The main battery switch of a driverless vehicle, 120 a year, must stay on the frame when the side hatch is lifted off, and this part holds it there. From the floor, the frame offers a sill with its top at 100 mm and, above it, a rail whose upright leg starts at 323 mm; the leg's inner face is the datum plane for the switch's panel, and the sill runs under that plane. The switch's axis is 224 mm up and square to the plane, with an M22 neck made for a 22.3 mm hole, a 28 mm nut in front and a 46 mm round body behind. A hand may push on its lever with 100 N.

The switch sits between two frame members, so a flat upright strip can be held at both ends and needs no fold. It is laser-cut from 4 mm S235 and welded to the frame.

It is 70 mm wide, which leaves 12 mm on each side of the switch's body. At 240 mm high it stands on the sill and laps 17 mm behind the rail. Its front face lies against the rail's inner face, and so sets the panel plane without measuring.

The 22.3 mm hole is the standard panel size. At that height 47.7 mm of width remains. Taken as simply supported over 223 mm, 100 N bends the strip with 5.5 N m there, or about 43 MPa. The lever will not feel loose, and the cables behind the switch stay undisturbed when the hatch comes away.

The part in CadQuery (millimetres):

```python
"""Isolator bracket. It stands on the sill and laps behind the top rail.
The origin lies on the switch's axis, 224 above the floor, in the strip's back face; y is up, and z points outward, so the rail's inner face is z = 4."""

import cadquery as cq

SILL_TOP = 100
CORNER_T = 4
ISOLATOR_AT = (-574, 224)
PANEL_HOLE = 22.3
ISOLATOR_BRACKET = (70, 240)

w, h = ISOLATOR_BRACKET
foot = SILL_TOP - ISOLATOR_AT[1]

result = (
    cq.Workplane("XY")
    .center(0, foot + h / 2)
    .rect(w, h)
    .extrude(CORNER_T)
    .cut(cq.Workplane("XY").circle(PANEL_HOLE / 2).extrude(CORNER_T))
)
```
